The lever of a server drive tray turns 45° on this pin, which must also keep the two plastic ears beside the lever from spreading. The ears have 2.55 mm holes and outer seats 15.2 mm apart, each seat at the bottom of a round recess 5 mm across and 0.7 mm deep that nothing may stand out of; between them is the lever's hub, 11.2 mm high with a 2.6 mm bore. Closing the lever loads the pin with up to 130 N across its axis, shared by the ears, for 500 swaps indoors, and 200,000 pins a year are needed.

A semi-tubular rivet holds itself in and ties the ears together, with no separate clip. I make it from C10C steel, cold headed and then blackened.

The shank is 2.5 mm in diameter, which leaves 0.05 mm in the ears and 0.1 mm in the hub. With 65 N at each ear, shear is 65/4.9 = 13 MPa.

The head is 4 mm across and 0.7 mm high, so it ends flush with the surface. At the other end a 1.6 mm bore leaves a wall of 0.45 mm, thin enough to roll over without pressing hard on the plastic. The rolled rim is 3.6 mm across and 0.45 mm high, 0.25 mm below the surface. The bore runs only 0.8 mm past the seat, so the pin is solid where it is sheared.

CAD program (CadQuery, mm):

```python
"""Pivot pin. A semi-tubular rivet as set: it ties the two ears together."""

import cadquery as cq

HALF = 8.3  # half the height over the outer faces of the two ears
HEAD_D = 4
HEAD_H = 0.7
DIMPLE_D = 1.2
PIN_D, PIN_L = 2.5, 2 * (HALF - HEAD_H)
FLARE_D, FLARE_H, BORE_D, BORE_L = 3.6, 0.45, 1.6, 0.8  # the pin's hollow tail is rolled over under the lower ear
FLARE_R = 0.3

end = -PIN_L - FLARE_H

pin = (
    cq.Workplane("XZ")
    .moveTo(0, BORE_L - PIN_L)
    .lineTo(BORE_D / 2, BORE_L - PIN_L)
    .lineTo(BORE_D / 2, end + FLARE_R)
    .tangentArcPoint((BORE_D / 2 + FLARE_R, end), relative=False)
    .lineTo(FLARE_D / 2 - FLARE_R, end)
    .tangentArcPoint((FLARE_D / 2, end + FLARE_R), relative=False)
    .lineTo(FLARE_D / 2, -PIN_L)
    .lineTo(PIN_D / 2, -PIN_L)
    .lineTo(PIN_D / 2, 0)
    .lineTo(HEAD_D / 2, 0)
    .lineTo(HEAD_D / 2, HEAD_H - 0.2)
    .lineTo(HEAD_D / 2 - 0.2, HEAD_H)
    .lineTo(DIMPLE_D / 2, HEAD_H)
    .lineTo(0, HEAD_H - 0.4)
    .close()
    .revolve(360, (0, 0, 0), (0, 1, 0))
)

result = pin
```
